An exercise bike's flywheel turns on this standing axle. All distances are from the middle plane, the same on both sides. Two ball bearings, 12 mm bore and 8 wide, sit in the hub with their inner faces at 50 mm; between them the hub's bore is 22 mm. Outside the bearings come spacers to 69 mm, slotted frame plates from 69 to 77, washers of 2.5 mm and M12 x 1.25 flange nuts 12 mm high. The nuts clamp the whole row. On one side the chain pulls with up to 2,180 N at 44.5 mm. The wheel weighs 18 kg. Sweat can reach the ends. One per bike, 3,000 a year.

The nuts squeeze plates, spacers and inner rings inward, so the axle needs a shoulder for the rings to stop on. I leave the middle at 16 mm, from 50 to 50, and turn both ends to 12. The 16 mm body holds the rings at their set distance and clears the hub's bore by 3 mm all round.

Bending is worst at the bearing beside the chain, which takes about 1,990 N. With the axle resting on the plates' inner faces, 15 mm away, the moment is 1,790 × 0.015 = 27 N m. On 12 mm that is about 160 MPa. I choose 42CrMo4, which bears that with a wide margin, and blacken it. Blackening alone hardly stops rust where sweat reaches the ends, so once the nuts are tight, both ends and the bare thread in the plates' slots get a coat of anti-corrosion wax, renewed whenever the nuts are undone. Put on earlier, it would grease the nuts' threads and upset their tightening torque; for the same reason the old wax is cleaned off the ends before the nuts are undone.

Each end runs to 95 mm, 3.5 beyond the nut, with a 1 mm chamfer to start it. The thread begins inside the plate, so the bearing seats stay plain. Both ends are alike and the axle fits either way round.

CAD program (CadQuery, mm):

```python
"""Flywheel axle, blackened; its ends are waxed once the nuts are tight."""

import cadquery as cq

HUB_BEARING = (12, 28, 8)
HUB_HALF = 58
AXLE_HALF = 95
AXLE_D = 12

HUB_SEAT = HUB_HALF - HUB_BEARING[2]

half = [(8, HUB_SEAT), (AXLE_D / 2, HUB_SEAT), (AXLE_D / 2, AXLE_HALF - 1), (AXLE_D / 2 - 1, AXLE_HALF), (0, AXLE_HALF)]

result = (
    cq.Workplane("XZ")
    .polyline(half + [(r, -z) for r, z in half[::-1]])
    .close()
    .revolve(360, (0, 0, 0), (0, 1, 0))
)
```
